A prosthetic hand hinges on its cuff at two ears beside the wearer's wrist, with one pivot on each side. We need 100 pivots a year.

All positions run outward from the inner face of the hand's ear:
- Hand's ear, sintered nylon: 0 to 2.6 mm, bore 11 mm, with a recess 14.2 mm in diameter and 0.8 mm deep on the inner face. The pivot is fixed here.
- Bronze bush in the cuff's ear: 3.0 to 5.7 mm. Bore 8 mm up to 4.6 mm, then a 10.3 mm counterbore. The pivot turns here.
- An M4 x 4 binding screw, with a locking patch and a head 10 mm in diameter and 1 mm high, goes in from outside and keeps the ears together. It must not clamp them.
- The limb is just inside, so nothing may stand proud there, and the pivot must go in from that side.
- Load: about 100 N across the axis in a firm pinch, many times a day. Sweat.

The pivot has to grip soft nylon, run in bronze and resist sweat within 5 mm of length. It is specified in 303 stainless, which cuts and taps cleanly, but the sulphides that make it do so also let it pit in salty sweat. Before it is made, the bar must change to 316L, which is slower to turn and tap but resists sweat better.

A knurled collar of 11.08 mm is pressed into the nylon and spreads the load there. The journal is 7.94 mm and bears on about 1.4 mm of the bush: 100 / (7.94 x 1.4) = 9 MPa, modest for bronze. A head 14 mm across and 0.8 mm thick fills the recess flush and stops the pin from being drawn through.

The whole pin is 4.7 mm long, so its end stands 0.1 mm above the counterbore's floor. The screw seats on the pin and leaves the bush free. The collar stops 0.2 mm short of the bush, as end play.

Two holes of 1.6 mm in the head, 7.5 mm apart, take a pin spanner, so the press fit needn't resist the screw's tightening.

CAD program (CadQuery, mm):

```python
"""Wrist pin. Goes in from the inside. Its head and that of its screw keep the two ears together.

The solid's z runs outward from the shoulder under the head, 0.8 mm outside the inner face of the hand's ear.
In the constants and in wrist_pin_profile(), that inner face lies at 27.5.
"""

import cadquery as cq

RUN_GAP = 0.4
END_PLAY = 0.2
EAR_INSIDE = 27.5
EAR_FACE = 33.2
BARREL = [(0, 27.5), (14, 25.6), (22, 21.3), (26.8, 16), (30.1, 10)]  # half profile of the hand's hood and ears: y, radius
BARREL_HALF = BARREL[-1][0]
WRIST_PIN_D, WRIST_PLAY, WRIST_PRESS, WRIST_COLLAR_D, WRIST_HEAD_D, WRIST_HEAD_T = 8, 0.06, 0.08, 11, 14, 0.8
SPANNER_D, SPANNER_DEPTH, SPANNER_SPAN = 1.6, 1.5, 7.5  # two holes, by which a pin spanner holds the pin against its screw
BINDING_D = 4
BINDING_HEAD_T = 1
LEAD_IN = 0.3
WRIST_HEAD_Z = EAR_INSIDE + WRIST_HEAD_T
WRIST_PIN_END = EAR_FACE - BINDING_HEAD_T
BUSH_L = EAR_FACE - BARREL_HALF - RUN_GAP


def wrist_pin_profile():
    """(radius, z) from the end of the journal, over the knurled collar that is pressed into the hand's ear, to the back of the head."""
    journal, collar, head = (WRIST_PIN_D - WRIST_PLAY) / 2, (WRIST_COLLAR_D + WRIST_PRESS) / 2, WRIST_HEAD_D / 2
    thrust = EAR_FACE - BUSH_L - END_PLAY
    return [(journal - LEAD_IN, WRIST_PIN_END), (journal, WRIST_PIN_END - LEAD_IN), (journal, thrust), (collar - LEAD_IN, thrust), (collar, thrust - LEAD_IN),
            (collar, WRIST_HEAD_Z), (head, WRIST_HEAD_Z), (head, EAR_INSIDE + LEAD_IN), (head - LEAD_IN, EAR_INSIDE)]


profile = [(r, z - WRIST_HEAD_Z) for r, z in wrist_pin_profile()]
pin = (
    cq.Workplane("XZ")
    .polyline([(BINDING_D / 2, profile[0][1]), *profile, (BINDING_D / 2, profile[-1][1])])
    .close()
    .revolve(360, (0, 0), (0, 1))
)
spanner_holes = (
    cq.Workplane("XY", origin=(0, 0, -WRIST_HEAD_T))
    .pushPoints([(-SPANNER_SPAN / 2, 0), (SPANNER_SPAN / 2, 0)])
    .circle(SPANNER_D / 2)
    .extrude(SPANNER_DEPTH)
)

result = pin.cut(spanner_holes)
```
